The elbow of a hand-guided lifting arm turns about an upright axis. This hub is the fixed half of that joint, at the tip of the inner link. Heights are from the hub's middle.

- Inner link: box tube 50 mm wide and 100 mm high, centred on the hub's middle, meeting it from one side
- Bearings: two taper rollers 30210 (50 × 90 × 21.75 mm), the backs of their inner rings at +42 and -42 mm
- Seals: 70 × 90 × 10 mm, running on rings that reach from 42 to 58 mm above and below the middle
- The outer arm's fork has faces at +58 and -59 mm; its side plates, from 52 mm beside the axis outward, come to +56 and -56 mm; its beam comes within 63 mm of the axis
- Load: 1.7 kN m and 1.6 kN downward, turning with the outer arm
- Dusty air
- Yearly need: 60

The hub has to hold two bearings in line after a heavy link has been welded to its side. It is turned from thick S355 tube, and the bearing seats are bored to size only after welding, since the heat pulls them out of round.

It is 108 mm across and 108 mm long. The link's 100 mm height leaves 4 mm at each end for the seam, and the ends stay 4 and 5 mm clear of the fork's faces. The fork's side plates reach 2 mm in over the hub's rim, and pass 2 mm from each end.

Each seat runs 33.75 mm deep from its end: 21.75 mm for the bearing and 12 mm outside it for the seal, in the same bore. An 80 mm bore between them leaves a shoulder 5 mm high for each outer ring. The wall is 14 mm in the middle and 9 mm at the seats, where the link's top and bottom pull hardest.

The load travels round the outer rings as the arm turns, so they would creep in a loose seat. The bore is 0.03 mm under their 90 mm.

The part in CadQuery (millimetres):

```python
"""Elbow hub. Heights are from the floor here; the hub's middle is at 2042."""

import cadquery as cq

LEAD_IN = 0.5
SEAT_TIGHT = 0.03
B30210 = (50, 90, 21.75, 20, 17)
ELBOW_SEAT = B30210[1] - SEAT_TIGHT
ELBOW_HUB_D, ELBOW_HUB_BORE, ELBOW_HUB_Z0, ELBOW_HUB_Z1 = 108, 80, 1988, 2096
SEAT_BACK = 12

ELBOW_CUP_DEPTH = SEAT_BACK + B30210[2]


def make_elbow_hub():
    return (
        cq.Workplane("XY", origin=(0, 0, ELBOW_HUB_Z0))
        .circle(ELBOW_HUB_D / 2)
        .extrude(ELBOW_HUB_Z1 - ELBOW_HUB_Z0)
        .faces("<Z or >Z").edges().chamfer(LEAD_IN)
        .faces(">Z").workplane()
        .cboreHole(ELBOW_HUB_BORE, ELBOW_SEAT, ELBOW_CUP_DEPTH)
        .faces("<Z").workplane()
        .circle(ELBOW_SEAT / 2)
        .cutBlind(-ELBOW_CUP_DEPTH)
        .faces("<Z or >Z").edges(cq.selectors.RadiusNthSelector(0)).chamfer(1)
    )


result = make_elbow_hub()
```
